A driverless truck has a rubber contact edge round its front. This part carries it, and the feet of the scanner guards. 150 a year, indoors.

Datum: truck's middle, front face of its skirt, floor.
- The steel skirt is 896 mm wide, with outside corners of R95 centred 353 mm to each side and 95 mm back. Its flanks run straight back.
- Scanner guards overhead reach 200 mm from those centres, along the 45° diagonals. The edge is moulded to suit this part, stands 20 mm outside it and must lead the guards by that much. It ends 285 mm back.
- The edge's 8 mm lip lies underneath, its top 61 mm above the floor. M5 screws come up through it.
- Scanner heads, 52 mm across, hang 150 mm out on the diagonals, down to 70 mm above the floor.
- Upright guard feet, 4 mm thick, stand on top. They run from 102 to 124 mm out, 30 to 34 mm to either side of the diagonals.
- Worst load: 4.2 kN pushed level into the front, when the truck drives against a wall.

Only 9 mm of height lies between the edge's lip and the scanner heads, so a flat plate fits best. I use 8 mm S355, laser-cut, then drilled and tapped, and welded against the skirt.

The outline stands 72 mm in front of the skirt and reaches the guards' 200 mm on the diagonals. The rubber's 20 mm then leads them. Along the flanks it narrows to about 30 mm at the tail.

Seven M5 threads hold the edge: five across the front, 180 mm apart, and one on each flank. The plate gives each 8 mm of thread, with no nuts on top.

A 72 mm hole lies under each scanner head, which would otherwise hang 1 mm above the plate.

The 4.2 kN acts in the plate's plane. Even on 50 mm of its length that is 4,200 / (50 × 8) = 10.5 MPa.

The weakest place is the rim outside a scanner hole, 14 mm wide on the diagonal. As a straight beam across the hole's 72 mm, with the load on its middle 50 mm, it bends under 4,200 × (72 / 4 − 50 / 8) = 49,350 N mm. That gives 49,350 / (8 × 14² / 6) = 189 MPa, and S355 yields at 355, so the rim holds.

The model, in CadQuery:

```python
"""Bumper carrier. x = 0 is the truck's middle and y = 0 the skirt's front face, with +y to the rear; z = 0 is the plate's underside, 61 mm above the floor."""

import math
import cadquery as cq

HALF = 448
TAIL = 780
SKIRT_R = 95
CARRIER_T = 8
CARRIER_HOLE = 72
BUMPER_CORNER, BUMPER_TAIL, BUMPER_R, EDGE_W = (430, 22), (382, 285), 114, 20
EDGE_SCREWS = [*((x, -61) for x in range(-360, 361, 180)), (497, 120), (-497, 120)]
SCANNER_OUT = 150
CORNER_CENTRE = (HALF - SKIRT_R, SKIRT_R)
EDGE_BREAK = 0.3  # the chamfer on cut edges that a hand meets


def sin(a):
    return math.sin(math.radians(a))


def cos(a):
    return math.cos(math.radians(a))


def bumper_plan(r):
    """The bumper's outline, cut off square at the tail."""
    (x0, y0), (x1, y1) = BUMPER_CORNER, BUMPER_TAIL
    lean = math.degrees(math.atan2(x0 - x1, y1 - y0))
    mid = (lean - 90) / 2
    mid_x, mid_y = x0 + r * cos(mid), y0 + r * sin(mid)
    side_x, side_y = x0 + r * cos(lean), y0 + r * sin(lean)
    tail_x = x1 + r / cos(lean)
    return (
        cq.Workplane("XY")
        .moveTo(-x0, y0 - r)
        .lineTo(x0, y0 - r)
        .threePointArc((mid_x, mid_y), (side_x, side_y))
        .lineTo(tail_x, y1)
        .lineTo(-tail_x, y1)
        .lineTo(-side_x, side_y)
        .threePointArc((-mid_x, mid_y), (-x0, y0 - r))
        .close()
    )


def on_diagonal(out):
    """A place at the front corner on the +x side, that far from its centre."""
    return CORNER_CENTRE[0] + out * cos(45), CORNER_CENTRE[1] - out * sin(45)


skirt = (
    cq.Workplane("XY")
    .box(2 * HALF, TAIL, CARRIER_T, centered=(True, False, False))
    .edges("|Z and <Y")
    .fillet(SKIRT_R)
)
scanner_x, scanner_y = on_diagonal(SCANNER_OUT)

result = (
    bumper_plan(BUMPER_R - EDGE_W)
    .extrude(CARRIER_T)
    .cut(skirt)
    .pushPoints([(scanner_x, scanner_y), (-scanner_x, scanner_y)])
    .circle(CARRIER_HOLE / 2)
    .cutThruAll()
    .faces("|Z")
    .edges()
    .chamfer(EDGE_BREAK)
    # the screw holes stay sharp
    .pushPoints(EDGE_SCREWS)
    .circle(5 / 2)
    .cutThruAll()
)
```
